Design the body-side half of a folding joint for a drone's side arm. One version must serve all four corners: 6,000 a year. Measure from the joint face along the arm's axis.

- Outboard, the arm pivots on a 6 mm screw, 14 mm off the axis and 13.5 mm out. Its slot is 10.6 mm wide, centred 1 mm off the axis, with 7.6 mm from pivot to floor.
- A lock sleeve slides over the joint: bore 46.4 mm, with an M50 × 1.5 thread from 12 to 25 mm inboard. A 42 × 2 O-ring seals it 6 mm inboard.
- The body clamp has a 40.15 mm bore and two rings, 39 and 99 mm inboard, with 4 mm pips above and below. The pivot leans 17° from upright, either way by corner.
- Two 4 mm leads, 7.2 mm apart, and a 2.5 mm one pass through.

The load is 144 N upward, 705 mm outboard. Outdoors, wet.

Nearly everything here is round, so I turn it from 7075-T6 bar, mill the tongue and the lead window, and anodise it.

The 46.3 mm pilot centres the sleeve with 0.1 mm of play. Behind it come the thread and a 45 mm neck. The shank is 40 mm outside and 37 mm inside, and ends 106 mm inboard, so it passes both clamp rings.

At the nearer ring the moment is 144 × 0.744 = 107 N m. Less its pip holes the shank has 25,800 mm⁴, which gives 83 MPa nominal and leaves room for the stress peaks at the holes. Each ring has two pairs of 4.2 mm holes, 17° to either side of the pivot's direction. One pair always meets the pips, so one stub fits every corner.

The tongue is 10 mm wide and rounded to 7.5 mm about the pivot. The joint face stays 5 mm thick, with a D-shaped window opposite the tongue for the leads.

CAD program (CadQuery, mm):

```python
"""Side stub."""

import math
import cadquery as cq

TUBE_D = 40
SIDE_ROLL = 17
PILOT_D = 46.3
PILOT_LEAD = 0.3
PIVOT_X, PIVOT_Z, PIVOT_D = 14, 13.5, 6
TONGUE_Y = -1
TONGUE_W = 10
TONGUE_R = 7.5
EYE_LEAD = 0.3
WINDOW_X, WINDOW_R, WINDOW_CORNER = 4, 17.5, 5.5  # way for the leads
LOCK_D = 50
PILOT_L, LOCK_END, STUB_NECK, STUB_SHOULDER = 14, 27, 45, 33
SEAL_Z = -6
SEAL_W = 2.65
SEAL_ROOT = 42.9
STUB_FACE, SHANK_END, SHANK_BORE = 5, 106, 37
LEAD_IN = 0.5
CLAMP_PITCH = 60
PIP_HOLE = 4.2
SIDE_CLAMP = -69
CLAMP_RINGS = (-CLAMP_PITCH / 2, CLAMP_PITCH / 2)


def lead_window():
    half = cq.Workplane("XY").box(60, 60, 60).translate((WINDOW_X - 30, 0, 0))
    return cq.Workplane("XY").circle(WINDOW_R).extrude(-STUB_FACE).intersect(half).edges("|Z").fillet(WINDOW_CORNER)


def stub_nose():
    """The outside of a stub from its joint face back to the neck behind the thread."""
    pilot, lock, groove = PILOT_D / 2, LOCK_D / 2, SEAL_ROOT / 2
    return [(0, 0), (pilot - PILOT_LEAD, 0), (pilot, -PILOT_LEAD), (pilot, SEAL_Z + SEAL_W / 2), (groove, SEAL_Z + SEAL_W / 2), (groove, SEAL_Z - SEAL_W / 2), (pilot, SEAL_Z - SEAL_W / 2),
            (pilot, -PILOT_L), (lock, pilot - lock - PILOT_L), (lock, -LOCK_END), (STUB_NECK / 2, -LOCK_END), (STUB_NECK / 2, -STUB_SHOULDER)]


def tongue():
    x0, x1, top = PIVOT_X - TONGUE_R, PIVOT_X + TONGUE_R, PIVOT_Z + TONGUE_R
    return (
        cq.Workplane("XZ", origin=(0, TONGUE_Y, 0))
        .moveTo(x0, 0)
        .lineTo(x1, 0)
        .lineTo(x1, PIVOT_Z)
        .threePointArc((PIVOT_X, top), (x0, PIVOT_Z))
        .close()
        .extrude(TONGUE_W / 2, both=True)
        .faces(">Y")
        .workplane(origin=(PIVOT_X, 0, PIVOT_Z))
        .cskHole(PIVOT_D, PIVOT_D + 2 * EYE_LEAD, 90)
    )


SIDE_PIPS = [SIDE_CLAMP + y for y in CLAMP_RINGS]
PIP_ANGLES = (90 - SIDE_ROLL, 90 + SIDE_ROLL)  # one stub serves all four side arms


def make_side_stub():
    shank, bore = TUBE_D / 2, SHANK_BORE / 2
    stub = (
        cq.Workplane("XZ")
        .polyline(stub_nose() + [(shank, -STUB_SHOULDER), (shank, LEAD_IN - SHANK_END), (shank - LEAD_IN, -SHANK_END), (bore + LEAD_IN, -SHANK_END),
                                 (bore, LEAD_IN - SHANK_END), (bore, -STUB_FACE), (0, -STUB_FACE)])
        .close()
        .revolve(360, (0, 0, 0), (0, 1, 0))
        .cut(lead_window())
        .union(tongue())
    )
    for z in SIDE_PIPS:
        for angle in PIP_ANGLES:
            along = (math.cos(math.radians(angle)), math.sin(math.radians(angle)), 0)
            pip = cq.Workplane(cq.Plane(origin=(0, 0, z), xDir=(0, 0, 1), normal=along))
            stub = stub.cut(pip.circle(PIP_HOLE / 2).extrude(TUBE_D, both=True))
    return stub


result = make_side_stub()
```
